Pool cleaners roll on tiles, paint and vinyl liner, and their wheels need a soft tread that neither marks nor slides sideways. Every machine has four, 200,000 a year.

- Hub: polypropylene rim, 44 across and 16 wide, with a middle rib 46 across and about 2.2 wide. Two kinds of hub have this same rim.
- The axle's centre is 25 above the floor.
- The wheel turns in a well with 3 mm of room over it, and must not grow wider than the rim.
- Load: 25 N on land, 1.6 N under water.
- The tread must stay on without service, in chlorinated water.

Moulding the tread straight onto the hub saves fitting 200,000 rubber rings by hand, so the material is a TPE that can be injected. The hub's middle rib sits in a groove of the tyre and keeps it from creeping sideways.

The tyre is 50 across and 3 mm thick over the rim, 2 over the rib. It is exactly as wide as the rim, so the mould's steel can close on the rim's edges. The running face is slightly higher in the middle, and its edges are bevelled by 1 mm, which eases it over tile joints.

Twenty grooves on each side, 2.4 wide at their inner ends, 2.6 at the edges and about 0.9 deep, run out to the edges and let water escape. A plain band 3 wide remains in the middle, so the wheel rolls evenly.

The model, in build123d:

```python
"""Tyre."""

import math
from build123d import *

DRAFT = 1  # degrees, on walls along a mould's pull


def tan(degrees):
    return math.tan(math.radians(degrees))


WHEEL_D = 50
WHEEL_W = 16
AXLE_D = 5
RIM_D = 44


def turned(*profile):
    """A body of revolution about z from corners (radius, z)."""
    with BuildPart() as body:
        with BuildSketch(Plane.XZ):
            Polygon(*profile, align=None)
        revolve(axis=Axis.Z)
    return body.part


def block(length, width, r, z0, z1, draft=DRAFT):
    """A block with round corners that narrows from z0 toward z1."""
    less = abs(z1 - z0) * tan(draft)
    with BuildPart() as body:
        for z, by in ((z0, 0), (z1, less)):
            with BuildSketch(Plane.XY.offset(z)):
                if r:
                    RectangleRounded(length - 2 * by, width - 2 * by, r - by)
                else:
                    Rectangle(length - 2 * by, width - 2 * by)
        loft(ruled=True)
    return body.part


def rim_half():
    """Corners (radius, z) of a wheel's rim, from its web to the key that the tyre covers."""
    half, r = WHEEL_W / 2, RIM_D / 2
    return [(r - 2.4, 1.2), (r - 2.2, half), (r - 0.1, half), (r, 1.2), (r + 1, 1.1), (r + 1.05, 0)]


def make_wheel_hub():
    half, bore = WHEEL_W / 2, AXLE_D / 2 + 0.15
    side = [(bore, 0), (bore + 0.08, half - 0.4), (bore + 0.5, half), (5, half), (5.15, 1.2), *rim_half()]
    with BuildPart() as hub:
        add(turned(*side, *[(a, -z) for a, z in side[-2:0:-1]]))
        with PolarLocations(12.4, 6):
            for way in (1, -1):
                add(block(16.6, 1.6, 0, 0, way * (half - 1.5)))
    return hub.part


half, r = WHEEL_W / 2, WHEEL_D / 2
with BuildPart() as tyre:
    add(turned((RIM_D / 2 - 0.5, -half), (r - 1, -half), (r - 0.05, 1.2 - half), (r, 0), (r - 0.05, half - 1.2), (r - 1, half), (RIM_D / 2 - 0.5, half)))
    with PolarLocations(r + 0.2, 20, start_angle=9):
        for way in (1, -1):
            add(block(2.4, 2.6, 0, way * (half + 0.1), way * 1.5), mode=Mode.SUBTRACT)  # tread
    add(make_wheel_hub(), mode=Mode.SUBTRACT)

result = tyre.part
```
